Cover the nut in the middle of each propeller on a black toy aircraft, and make it the one bright accent. Owners take it off with their fingers to change a propeller, yet it must stay on at 5,000 rpm.

Datum: top face of the propeller's hub, on the rotor axis. The washer is 7 mm across, and the spindle's end stands 6 mm above the face. The hub is 10 mm high, with a flat top 16.3 mm across. Two opposite windows go through its 1.4 mm top, each between radius 5.2 and 7.1 over 42° of arc. Below them the hub is hollow, with an inner wall that widens from radius 7.1 to 7.34 at its open lower edge. The aircraft's fixed roof begins 13.4 mm below the datum when the rotor is at rest. Make 120,000 a year.

The cap has to hold without tools or loose parts, so it snaps on. ABS is springy enough for that and takes a gold metallic coat well.

The visible part is a dome, 14 mm across and 11 high, with a wall of 1.1. It clears the spindle's end by almost 4 mm and sits on the hub's flat top.

Two legs, each 36° wide, pass through the 42° windows and run down inside the hub. Their barbs hook 0.5 mm under its lower edge. I hook them outward, so the spin throws them further into the hold. Each barb has a 50° ramp on its upper side, so a straight pull bends the legs in and frees the cap; I estimate 5 to 12 N, to be tested.

The tips end 12.1 mm below the datum, which leaves 1.3 to the roof. With legs this long, more than the hub's height, the bend at each snap stays small.

The part in OpenSCAD (millimetres):

```openscad
// Hub cap.

$fn = 120;

WALL = 1.4;
HUB_H = 10;
HUB_BORE_R = 7.1;
HUB_DRAFT = 1.6;
CAP_D = 14;
CAP_H = 11;
CAP_WALL = 1.1;
CAP_RING = 1.6;
CAP_LEG_SPAN = 36;
CAP_BARB = 0.5;
CAP_RAMP = 50;

CURVE_STEPS = 48;
EPS = 0.01;

r = CAP_D / 2;

// Point at t on the cubic curve with the control points p.
function bezier(p, t) =
    pow(1 - t, 3) * p[0]
    + 3 * pow(1 - t, 2) * t * p[1]
    + 3 * (1 - t) * pow(t, 2) * p[2]
    + pow(t, 3) * p[3];

// The outline (r, z) revolved about Z, evenly to both sides of +X.
module turned(points, angle) {
    rotate(-angle / 2)
        rotate_extrude(angle = angle)
            polygon(points);
}

// (r, z) of a snap leg: its outer face down to the barb, whose ramp lets a pull
// of 5 to 12 N take the cap off, then round the tip and up again, a little into the cap.
module cap_leg() {
    face = CAP_D / 2;
    mouth = HUB_BORE_R + (HUB_H - WALL) * tan(HUB_DRAFT);
    foot = face + 0.11;
    tip = mouth + CAP_BARB;
    start = -HUB_H - 0.05 - (foot - mouth) / tan(CAP_RAMP);
    crest = -HUB_H - 0.05 - (tip - mouth) / tan(CAP_RAMP);

    turned([
        [face, 0],
        [foot, start],
        [tip, crest],
        [tip, crest - 0.3],
        [face - 0.1, crest - 1.6],
        [face - 0.85, crest - 1.6],
        [face - CAP_WALL, 0],
        [face - CAP_WALL, EPS],
        [face - 0.1, EPS]
    ], CAP_LEG_SPAN);
}

module dome() {
    outer = [
        [r - 0.6, CAP_RING],
        [r - 0.8, 0.65 * CAP_H],
        [0.55 * r, CAP_H],
        [0, CAP_H]
    ];
    inner = [
        [r - 0.55 - CAP_WALL, 0],
        [r - 0.7 - CAP_WALL, 0.62 * CAP_H],
        [0.45 * r, CAP_H - CAP_WALL],
        [0, CAP_H - CAP_WALL]
    ];

    rotate_extrude()
        polygon(concat(
            [[r, 0], [r - 0.05, CAP_RING - 0.4]],
            [for (i = [0 : CURVE_STEPS]) bezier(outer, i / CURVE_STEPS)],
            [for (i = [0 : CURVE_STEPS]) bezier(inner, 1 - i / CURVE_STEPS)]
        ));
}

union() {
    dome();
    for (a = [90, 270])
        rotate(a)
            cap_leg();
}
```
